The hood is the roof and both sides of a robot's electronics cabin. From the middle of the cabin floor's top face, the cabin is 656 × 312 mm at the floor and 198 mm high, with ends leaning in 15° and sides 12°; M4 nuts in floor and end walls wait 14 mm in from each end, 37 and 137 mm up the slope, and a 5 kg sensor mast, its centre at most 300 mm above the roof, takes M5 screws at ±199 by ±60 mm and passes cables in 28 mm grommets at (-75, -50), (0, -35) and (135, 0); x runs rearward, y to the right. A GNSS antenna's mount saddles each upper edge, at x = -225 on the left and 225 on the right. From inside, 3.5 mm tapping screws hold it 174 and 189 mm up the slope and in the roof, 96 mm from the middle. Its coax comes in through a 7 mm hole, on the left at x = -130, 158 mm up the slope, and on the right at x = 135, 177 mm up. A hatch on the right takes five M4 screws: one in the middle, 158 mm up the slope, two at x = ±272, 12 mm up, and two at x = ±240, 142 mm up. About 100 W must leave with the air that fans move, status lamps should show on the left, and hands must reach the sockets along the right. Dust but no rain; ten a year.

One sheet folded down at both sides gives a roof without seams. I use 2 mm aluminium 5052, which folds well and keeps weight off the top of the robot.

At 3 g sideways the mast tips with 5 × 9.81 × 3 × 0.3 = 44 N m. Over 120 mm that is about 180 N on each of two screws, which pressed-in M5 nuts spread into the sheet. Eight M4 screws pass the load on to floor and end walls.

Each side has a row of slanted slots, 24 × 6 mm, high up where warm air gathers: 33 in all, or 45 cm². The roof's three cable holes are 38 mm, so the grommets sit in the mast's plate alone.

The left side has two windows for panes. The right is cut away, 520 mm wide at the foot and from the hem to 151 mm up the slope, for a separate hatch. The hems hang 12 mm below the floor's top face and cover its edge.

The part in CadQuery (millimetres):

```python
"""Hood. Roof and both leaning sides; the right one is cut away behind the side hatch."""

import math
import cadquery as cq

BOTH = (-1, 1)


def sin(a): return math.sin(math.radians(a))


def cos(a): return math.cos(math.radians(a))


def tan(a): return math.tan(math.radians(a))


def polar(r, a, about=(0, 0)): return (about[0] + r * cos(a), about[1] + r * sin(a))


def bearing_of(a, b): return math.degrees(math.atan2(b[1] - a[1], b[0] - a[0]))


CLEAR = {3: 3.4, 4: 4.5, 5: 5.5, 6: 6.6, 8: 8.5, 10: 10.5, 12: 12.5}  # clearance holes
CLINCH_HOLE = {3: 4.2, 4: 5.4, 5: 6.4}
SKIN_T = 2
CABIN_HALF_L, CABIN_HALF_W, CABIN_H, SIDE_LEAN, END_LEAN = 328, 156, 198, 12, 15
LOW_SCREW_V, HIGH_SCREW_V, HOOD_SCREW_IN = 37, 137, 14
WINDOW = [(39, 2), (248, 2), (208, 146), (51, 146)]
VENTS, VENT_PITCH, VENT, VENT_V, VENT_SLANT = 18, 30, (24, 6), 177, 15
COAX_HOLES = [(-130, 158), (-135, VENT_V)]
MOUNT_SCREWS = [(-225, 174), (-225, 189)]
HOOD_HEM = -12
SERVICE_GAP = (260, 215, 151)
SIDE_HATCH_SCREWS = [(0, 158)] + [(s * u, v) for s in BOTH for u, v in ((272, 12), (240, 142))]
MOUNT_ROOF_SCREW = (MOUNT_SCREWS[0][0], -96)
MAST_SCREWS = [(a * 199, b * 60) for a in BOTH for b in BOTH]
ROOF_PORTS = {"camera": (-75, -50), "radio": (0, -35), "lidar": (135, 0)}
MAST_HOLE = 28
COAX_HOLE_D = 7
SIDE_FACE = cq.Plane((0, -CABIN_HALF_W, 0), (1, 0, 0), (0, -cos(SIDE_LEAN), sin(SIDE_LEAN)))
FAR_SIDE_FACE = cq.Plane((0, CABIN_HALF_W, 0), (-1, 0, 0), (0, cos(SIDE_LEAN), sin(SIDE_LEAN)))
ROOF_FACE = cq.Plane((0, 0, CABIN_H), (1, 0, 0), (0, 0, 1))


def half_length(z): return CABIN_HALF_L - z * tan(END_LEAN)


def half_width(z): return CABIN_HALF_W - z * tan(SIDE_LEAN)


def end_u(v, inward): return half_length(v * cos(SIDE_LEAN)) - inward


def plate(face, corners, rounded, r=3):
    """A skin-thick plate below a face, with the selected corners rounded."""
    profile = cq.Sketch().polygon(corners + corners[:1]).vertices(rounded).fillet(r).reset()
    return cq.Workplane(face).placeSketch(profile).extrude(-SKIN_T)


def holes(face, spots, d):
    return cq.Workplane(face).pushPoints(spots).circle(d / 2).extrude(-SKIN_T)


def slot(face, a, b, width):
    """A round-ended slot between two centres."""
    return (
        cq.Workplane(face)
        .center((a[0] + b[0]) / 2, (a[1] + b[1]) / 2)
        .slot2D(math.dist(a, b) + width, width, bearing_of(a, b))
        .extrude(-SKIN_T)
    )


# Half of the roof with its bend, then the side below it
bend_r = 2 * SKIN_T
bend_angle = 90 - SIDE_LEAN
setback = bend_r * tan(bend_angle / 2)
centre = (half_width(CABIN_H) - setback, CABIN_H - bend_r)
middle = (90 + SIDE_LEAN) / 2
roof = (
    cq.Workplane("YZ")
    .moveTo(0, CABIN_H)
    .lineTo(centre[0], CABIN_H)
    .threePointArc(polar(bend_r, middle, centre), polar(bend_r, SIDE_LEAN, centre))
    .lineTo(*polar(bend_r - SKIN_T, SIDE_LEAN, centre))
    .threePointArc(polar(bend_r - SKIN_T, middle, centre), (centre[0], CABIN_H - SKIN_T))
    .lineTo(0, CABIN_H - SKIN_T)
    .close()
    .extrude(half_length(CABIN_H), both=True)
)
low, high = HOOD_HEM / cos(SIDE_LEAN), CABIN_H / cos(SIDE_LEAN) - setback
side = plate(
    FAR_SIDE_FACE,
    [(-end_u(low, 0), low), (end_u(low, 0), low), (end_u(high, 0), high), (-end_u(high, 0), high)],
    "<Y",
)
hood = roof.union(side).mirror("XZ", union=True)

# Vents, slits and screw holes of both sides
vent_spots = [((k - (VENTS - 1) / 2) * VENT_PITCH, VENT_V) for k in range(VENTS) if k != 1]  # the antenna mount covers the second
hood_screws = [(s * end_u(v, HOOD_SCREW_IN), v) for s in BOTH for v in (LOW_SCREW_V, HIGH_SCREW_V)]
for face, coax in zip((SIDE_FACE, FAR_SIDE_FACE), COAX_HOLES):
    vents = (
        cq.Workplane(face)
        .pushPoints([c for c in vent_spots if c != coax])
        .slot2D(*VENT, 90 + VENT_SLANT)
        .extrude(-SKIN_T)
    )
    hood = hood.cut(vents)
    for s in BOTH:
        a, b = [(s * end_u(v, 6.5), v) for v in (28, 146)]
        hood = hood.cut(slot(face, a, b, 3))
    hood = (
        hood.cut(holes(face, [coax], COAX_HOLE_D))
        .cut(holes(face, MOUNT_SCREWS, 3.9))
        .cut(holes(face, hood_screws, CLEAR[4]))
    )

# Both windows of a side and the slits round them, which stop short of a coax grommet
window = plate(SIDE_FACE, WINDOW, None)
hood = hood.cut(window).cut(window.mirror("YZ"))
coax_u = -COAX_HOLES[0][0]
for s in BOTH:
    lines = [((248, 38), (221, 137)), ((32, 36), (41, 139))]
    lines += [((69, 155), (coax_u - 10, 155)), ((coax_u + 10, 155), (202, 155))] if s < 0 else [((69, 155), (202, 155))]
    for a, b in lines:
        hood = hood.cut(slot(SIDE_FACE, (s * a[0], a[1]), (s * b[0], b[1]), 3))

# Service gap behind the side hatch
foot, head, height = SERVICE_GAP
gap = plate(
    FAR_SIDE_FACE,
    [(-foot, HOOD_HEM - 2), (foot, HOOD_HEM - 2), (head, height), (-head, height)],
    ">Y",
)
hood = hood.cut(gap).cut(holes(FAR_SIDE_FACE, SIDE_HATCH_SCREWS, CLINCH_HOLE[4]))

# Roof holes
hood = (
    hood.cut(holes(ROOF_FACE, [(a * MOUNT_ROOF_SCREW[0], a * MOUNT_ROOF_SCREW[1]) for a in BOTH], 3.9))
    .cut(holes(ROOF_FACE, MAST_SCREWS, CLINCH_HOLE[5]))
    .cut(holes(ROOF_FACE, list(ROOF_PORTS.values()), MAST_HOLE + 10))
)

result = hood
```
